- The removable rear cover of a field robot's body. It keeps rain out and lets cooling air leave. 20 a year.
- Datum: middle of the lower edge, at deck level. The body is 1,800 mm wide and 1,246 mm high.
- Frame nuts M6: at y = 0, ±400 and ±800, z = 26.5, 420 and 1,226; also at y = ±878, z = 810. Sealing tape lies round them.
- Three chillers blow out through 340 mm ducts at y = 0 and ±520, z = 906. Each louvre outside has M5 screws 180 mm out from the duct's centre in both directions.
- Stop buttons for 22.5 mm holes: y = ±700, z = 250.
- A warning light: M5 at y = ±450, z = 1,175, with its cable midway.
- The roof's rear lip hangs 5 mm off the cover's outer face, down to z = 1,221.5.

It must come off for service, so I make it one flat sheet of 2 mm S235, 1,800 x 1,246 mm. The frame behind gives it three rows of screws, and those keep it flat on the tape without folded edges. The roof's lip hides the top row, so the roof has to come off first. Laser cutting puts every opening in one blank; at 20 a year nothing else is worth setting up.

The three air holes match the ducts at 340 mm, which leaves 180 mm of sheet between them. The frame screws get 8 mm holes for M6, since a welded frame never puts 17 nuts exactly in place. The M5 holes are 7 mm, and weld nuts sit behind them, so louvres and light can be changed from outside.

The edges of the outline are broken by 0.3 mm for the paint and for the hands that lift it.

The model, in CadQuery:

```python
"""Rear wall, seen from outside. x runs across the body and y is the height above the ground: the brief's datum lies at x = 0, y = 1050."""

import cadquery as cq

LOOSE = {5: 7, 6: 8, 8: 10, 10: 12}  # screw holes in panels and feet
PANEL_HOLE = 22.5
DECK_GAP = 6.5
EDGE_BREAK = 0.3  # chamfer on the cut edges of the outer panels, strips and plates
SIDES = (-1, 1)
HALF_WIDTH = 900
DECK_TOP = 1050
CAGE_TOP = 2296
SKIN_T = 2
TUBE = 40
CAGE_Y = HALF_WIDTH - SKIN_T - TUBE / 2
CAGE_FOOT = DECK_TOP + DECK_GAP
WALL_SCREW_Y = (-800, -400, 0, 400, 800)
POST_SCREW_Z = 1860
MEZZANINE_Z = 1470
SHELF_T = 6
SHELF_Z = MEZZANINE_Z + 1.5 * TUBE
SHELF_TOP = SHELF_Z + SHELF_T
WALL_SCREW_Z = (CAGE_FOOT + TUBE / 2, MEZZANINE_Z, CAGE_TOP - TUBE / 2)
REAR_SCREWS = [(y, z) for z in WALL_SCREW_Z for y in WALL_SCREW_Y] + [(s * CAGE_Y, POST_SCREW_Z) for s in SIDES]
REAR_STOPS = ((-700, 1300), (700, 1300))
BEACON_SCREWS = ((-450, 2225), (450, 2225))
BEACON_CABLE = (0, 2225)
DUCT_D = 340
DUCT_H = 420
LOUVRE_SCREW = 180
CHILLER_Y, DUCT_Z = (-520, 0, 520), SHELF_TOP + DUCT_H
LOUVRE_SCREWS = [(y + a * LOUVRE_SCREW, DUCT_Z + b * LOUVRE_SCREW) for y in CHILLER_Y for a in SIDES for b in SIDES]


# Round holes stay as cut; screw heads, buttons, louvres and the light cover their rims.
wall = (
    cq.Workplane("XY", origin=(0, DECK_TOP, 0))
    .box(2 * HALF_WIDTH, CAGE_TOP - DECK_TOP, SKIN_T, centered=(True, False, False))
    .faces("|Z")
    .edges()
    .chamfer(EDGE_BREAK)
    .faces(">Z")
    .workplane(origin=(0, 0, 0))
    .pushPoints([BEACON_CABLE, *REAR_SCREWS])
    .hole(LOOSE[6])
    .pushPoints(REAR_STOPS)
    .hole(PANEL_HOLE)
    .pushPoints([*BEACON_SCREWS, *LOUVRE_SCREWS])
    .hole(LOOSE[5])
    .pushPoints([(y, DUCT_Z) for y in CHILLER_Y])
    .hole(DUCT_D)
)

result = wall
```
